Under a cleaning robot, a frame holds a sweeping roller, and its open underside needs a cover that keeps the roller in, lets it reach the floor, and comes off by hand for clearing hair. Measured from the robot's middle plane (x), the roller's axis (y, back positive) and the floor (z), the roller turns at z 20; its bristles are 40 across, from x −81.2 to 70.5, and its thinner core runs from x −84.2 to 73.5. The cap that bears its −x end slides up into the frame and has to be held there by its foot, which lies at z 6, from x −88.8 to −85.8 and y −7.1 to 7.1; the frame's foot lies at z 6, from x −88.5 to 80.5 and y −23.5 to 23.5, with 2 mm walls, and ledges 8 wide at x ±46 stand 0.8 out of its front and rear faces from z 18 to 20, sloping back above. A rubber lip, with a head 0.8 thick (x −81.2 to 70.5, y 15.6 to 23) and 2.7 mm studs (x −72, −54, −27, 0, 27, 62, y 20.4), has to be held behind the roller. The chassis's underside is at z 10, ahead of y −27.3. Sills push with up to 15 N; 50,000 a year.

The cover must be thin, snap on and off many times, and ride over sills. I mould it in ABS, as a plate 2 mm thick between z 4 and 6, with an opening about 158 × 32 for the roller; beyond the opening's −x end the plate holds up the roller's cap.

Four latches hook over the ledges. Each is 1.6 thick at its root and bends 0.7 over 14.7 mm, a strain of 1.5 × 1.6 × 0.7 / 14.7² = 0.8 %, which ABS takes repeatedly. Windows under the barbs let the mould's core form them without slides.

The latches shouldn't carry the push of a sill, so four tapered pegs, 3 across and 3 high, stand in the frame's inner corners. Shared by two pegs and acting at half their height, 15 N bends each with 7.5 × 1.5 = 11 N mm, or about 4 MPa.

Five fins rise forward from the front edge, their undersides to z 8.6 at about 25°, and lead the plate up a sill while staying under the chassis. The lip's head lies in a recess 0.7 deep, so the frame clamps it by 0.1; its studs squeeze into 2.4 mm holes.

The part in CadQuery (millimetres):

```python
"""Roller guard. Here y is measured from the robot's centre, so the roller's axis lies at y = -20; x and z are the brief's."""

import math
import cadquery as cq

WALL = 2
DRAFT = 0.5
SHUT_DRAFT = 3  # on hidden edges where the mould's halves shut on each other
UNDER_Z = 10
ROLLER_Y = -20
ROLLER_R = 20
ROLLER_X = (-84.2, 73.5)
FRAME_X = (-88.5, 80.5)
TROUGH_R = 23.5
FRAME_FOOT_Z = 6
LIP_Y = (-4.4, 3)
LIP_T = 1
LIP_HEAD = 0.8
LIP_STUDS = [(x, 0.4) for x in (-72, -54, -27, 0, 27, 62)]
RAMPS_X = (-66, -33, 0, 33, 66)
RAMP_T = 2
LATCH_X, LATCH_W, BARB = 46, 8, 0.7
GUARD_PEG = (3, 3, 10)  # diameter, height and taper of the pegs that locate the guard in the frame's corners


def block(x0, x1, y0, y1, z0, z1):
    return cq.Workplane(origin=(x0, y0, z0)).box(x1 - x0, y1 - y0, z1 - z0, centered=False)


def lean(height, draft=DRAFT):
    return height * math.tan(math.radians(draft))


LATCH_Y = (ROLLER_Y - TROUGH_R, ROLLER_Y + TROUGH_R)
ROW_X = (ROLLER_X[0] + 3, ROLLER_X[1] - 3)
low = FRAME_FOOT_Z - WALL


def latch_taper(y, way):
    """The sides of the guard's latches and of the windows under them."""
    return (
        cq.Workplane(origin=(0, y + way * (BARB + 1.1), low))
        .pushPoints([(-LATCH_X, 0), (LATCH_X, 0)])
        .rect(LATCH_W + 2 * lean(ROLLER_R - low, SHUT_DRAFT), 8)
        .extrude(30 - low, taper=SHUT_DRAFT)
    )


def latch_window(y, way):
    """Under the guard's barbs."""
    return (
        cq.Workplane(origin=(0, y + way * (BARB + 0.3 - 4), low))
        .rect(200, 8)
        .extrude(ROLLER_R - 0.1 - low, taper=DRAFT)
        .intersect(latch_taper(y, way))
    )


def guard_ramp(x):
    """A fin that leads the guard up a sill."""
    root, tip = LATCH_Y[0] - 2.7, (LATCH_Y[0] - 12.5, UNDER_Z - 1.4)
    return (
        cq.Workplane("YZ", origin=(x, 0, 0))
        .polyline([(root + 1.5, low), (root, low), tip, (tip[0], tip[1] + 0.9), (tip[0] + 5, tip[1] + 0.7), (root + 1.5, FRAME_FOOT_Z)])
        .close()
        .extrude(RAMP_T / 2, both=True)
    )


guard = (
    block(FRAME_X[0] - 1, FRAME_X[1] - 0.5, LATCH_Y[0] - 2.7, LATCH_Y[1] + 2.7, low, FRAME_FOOT_Z)
    .edges("|Z").fillet(2)
    .faces("<Z").edges().chamfer(0.8)
    .cut(block(ROLLER_X[0] - 0.5, FRAME_X[1] + 1, ROLLER_Y - 15.5, LIP_Y[0] + LIP_T, low, FRAME_FOOT_Z))
    .union(block(ROW_X[1] + 2.5, FRAME_X[1] - 0.5, ROLLER_Y - 16, LIP_Y[0] + 2, low, FRAME_FOOT_Z))
    .cut(block(ROW_X[0] - 0.2, ROW_X[1] + 0.2, LIP_Y[0], LIP_Y[1] + 0.2, FRAME_FOOT_Z - LIP_HEAD + 0.1, FRAME_FOOT_Z))  # seat of the lip
    .cut(cq.Workplane(origin=(0, 0, low)).pushPoints(LIP_STUDS).circle(1.2).extrude(WALL))
)

for y, way in zip(LATCH_Y, (-1, 1)):
    hook = (
        cq.Workplane("YZ")
        .polyline([(y + way * out, z) for out, z in ((BARB + 0.15, FRAME_FOOT_Z), (2.6, FRAME_FOOT_Z), (2.3, ROLLER_R + 3.4), (1.4, ROLLER_R + 3.4),
                                                     (0.1, ROLLER_R + 1.2), (0.1, ROLLER_R + BARB), (BARB + 0.15, ROLLER_R - 0.05))])
        .close()
        .extrude(60, both=True)
    )
    guard = guard.union(hook.intersect(latch_taper(y, way))).cut(latch_window(y, way))

diameter, height, taper = GUARD_PEG
less = 2 * (WALL + 0.1) + diameter
pegs = (
    cq.Workplane(origin=(sum(FRAME_X) / 2, ROLLER_Y, FRAME_FOOT_Z))
    .rarray(FRAME_X[1] - FRAME_X[0] - less, 2 * TROUGH_R - less, 2, 2)
    .circle(diameter / 2)
    .extrude(height, taper=taper)
)
guard = guard.union(pegs)  # they take the floor's drag off the latches

for x in RAMPS_X:
    guard = guard.union(guard_ramp(x))

result = guard
```
